- When a sampler's needle is pulled out of a vial, friction lifts the vial with up to 5 N. This part holds it down.
- Datum: the needle line, and the downward-facing seat on the frame that carries the part.
- Frame: two M3 threads, 22.7 and 10.7 mm left of the needle and 18.25 mm behind it.
- Vial caps, 11 mm across and centred on the needle, end 9 mm below the seat. Taller bottles end 5 mm below it.
- A needle guide of 3 mm radius passes down on the needle line; its bracket lies to the right. The syringe's barrel, of 3.25 mm radius, follows it.
- The syringe slide also passes. From the needle line to 10.85 mm behind it, it reaches 6.7 mm to the left.
- A turret hub, 46 mm across, has its axis 30.7 mm left and 17.75 mm in front of the needle. It must lift out past the part, and so must the rim at its foot, 48 mm across.
- Solvent vapour and splashes. 3,000 a year.

The hook has to overlap the cap's rim yet let the guide through. Its edge is an arc 4.2 mm from the needle line: that covers 1.3 mm of the 5.5 mm cap radius and leaves 1.2 mm beside the guide and 0.95 mm beside the barrel. It stands only on the left, because the guide's bracket comes down on the right.

The part is a flat acetal moulding, 3 mm thick, which stands the solvents and does not scratch caps. Its underside is 2 mm above the bottles and 6 mm above the vials.

An arc of 25 mm radius goes round the hub with 2 mm to spare, and round the rim at its foot with 1 mm. Beside the slide the edge stays 1 mm clear, and in front of it 0.75 mm. Between the arc and this edge the neck is about 4 mm wide: 5 N × 5 mm / 6 mm³ gives about 4 MPa, which acetal carries easily.

The two screws are countersunk from below, so no head stands in the way of the bottles.

The model, in CadQuery:

```python
"""Stripper arm. Its hook stands over the rim of the cap, and stops a vial that the needle lifts. The turret's hub rises past it.

x runs to the right and y backwards; the needle line stands at NEEDLE_X, NEEDLE_Y. z = 0 is the underside; the top, at STRIPPER_T, lies against the frame's seat."""

import cadquery as cq

CAST_DRAFT = 2
M3_CLEAR = 3.4
TURRET_Y = 27
HUB_D = 46
STRIPPER_SCREWS = [(x, 63) for x in (8, 20)]
STRIPPER_T = 3
STRIPPER_EYE = 8.4
NEEDLE_X, NEEDLE_Y = 30.7, 44.75

outline = (
    cq.Sketch()
    .polygon([(3, 37), (28, 37), (NEEDLE_X, 44), (23, 44), (23, 56), (25, 58), (25, 67.5), (3, 67.5), (3, 37)])
    .vertices(">Y")
    .fillet(3)
    .reset()
    .vertices(cq.selectors.NearestToPointSelector((25, 58, 0)))
    .fillet(2)
    .reset()
    .vertices(cq.selectors.NearestToPointSelector((23, 44, 0)))
    .fillet(1)
    .reset()
    .vertices(cq.selectors.NearestToPointSelector((28, 37, 0)))
    .fillet(1)
    .reset()
)

hub = cq.Workplane("XY").center(0, TURRET_Y).circle((HUB_D + 4) / 2).extrude(STRIPPER_T)
eye = cq.Workplane("XY").center(NEEDLE_X, NEEDLE_Y).circle(STRIPPER_EYE / 2).extrude(STRIPPER_T)

arm = cq.Workplane("XY").placeSketch(outline).extrude(STRIPPER_T, taper=CAST_DRAFT).cut(hub).cut(eye)

# countersunk from the underside, where the workplane's y runs forwards
result = (
    arm.faces("<Z")
    .workplane(origin=(0, 0, 0))
    .pushPoints([(x, -y) for x, y in STRIPPER_SCREWS])
    .cskHole(M3_CLEAR, 6.8, 90)
)
```
